At each front corner of a toy rover sits a small marker that should look like a yellow lamp and let daylight through. Nothing lights it. It is the middle piece of a stack. Below it is one round stud, 4.88 mm across and 1.7 high. Above it, 3.2 mm higher, sits a round piece whose seat touches a stud at three points on a 4.84 mm circle, 1.9 deep. Both share one vertical axis. There are 8 mm of room in each direction across. The corner meets table legs and walls at up to half a metre a second, with a 450 g rover behind it, and children pull the stack apart by hand. The yearly need is 100,000.

Daylight has to pass, and the corner takes knocks while the walls stay stretched over a stud. Acrylic is clear but brittle under that mix, so I choose yellow-tinted polycarbonate. Both mould halves are polished, because every tool mark would show.

The outside is 7.8 mm square and 3.2 high. Walls of 1.5 leave a 4.8 seat, so a 4.88 stud is held on four sides with 0.04 of squeeze each. A seat this small needs no post or tube inside.

On top stands one stud, 4.88 across and 1.7 high, which the three points above bite by 0.02 each. It has a 2.4 mm core from below, so it does not sink and look cloudy. The gate is at the foot of one side.

The model, in FreeCAD:

```python
"""Lamp plate 1x1."""

import math
import FreeCAD as App
import Part
from FreeCAD import Vector

PITCH = 8
PLATE = 3.2
PLAY = 0.2
WALL = 1.5
ROOF = 1.3
STUD_D = 4.88
STUD_H = 1.7
STUD_CORE = 2.4
DRAFT = 0.5
SLANT = math.tan(math.radians(DRAFT))
EDGE = 0.15


def drafted(x0, x1, y0, y1, z0, z1):
    """A square feature that has its full size at z0 and draws in toward z1."""
    draw = (z1 - z0) * SLANT
    # a wedge narrows along y, so it is drawn lying down and then stood up
    wedge = Part.makeWedge(x0, z0, -y1, -y1 + draw, x0 + draw,
                           x1, z1, -y0, -y0 - draw, x1 - draw)
    return wedge.rotated(Vector(0, 0, 0), Vector(1, 0, 0), 90)


def stud():
    feature = Part.makeCylinder(STUD_D / 2, STUD_H)
    rim = [e for e in feature.Edges if e.CenterOfMass.z > STUD_H - 0.01]
    return feature.makeChamfer(0.2, rim)


def underside(long, wide, depth):
    """The room under a piece of long x wide studs."""
    x, y = (long * PITCH - PLAY) / 2 - WALL, (wide * PITCH - PLAY) / 2 - WALL
    return drafted(-x, x, -y, y, 0, depth)


def blank(long, wide, height):
    """The outside of a piece of long x wide studs."""
    x, y = (long * PITCH - PLAY) / 2, (wide * PITCH - PLAY) / 2
    body = drafted(-x, x, -y, y, 0, height)
    rim = [e for e in body.Edges if e.CenterOfMass.z > height - 0.01]
    return body.makeChamfer(EDGE, rim)


long = 1
wide = 1
height = PLATE

piece = blank(long, wide, height)
piece = piece.cut(underside(long, wide, height - ROOF))
piece = piece.fuse(stud().translated(Vector(0, 0, height))).removeSplitter()
piece = piece.cut(Part.makeCylinder(STUD_CORE / 2, STUD_H, Vector(0, 0, height - ROOF)))

result = piece
Part.show(result)
```
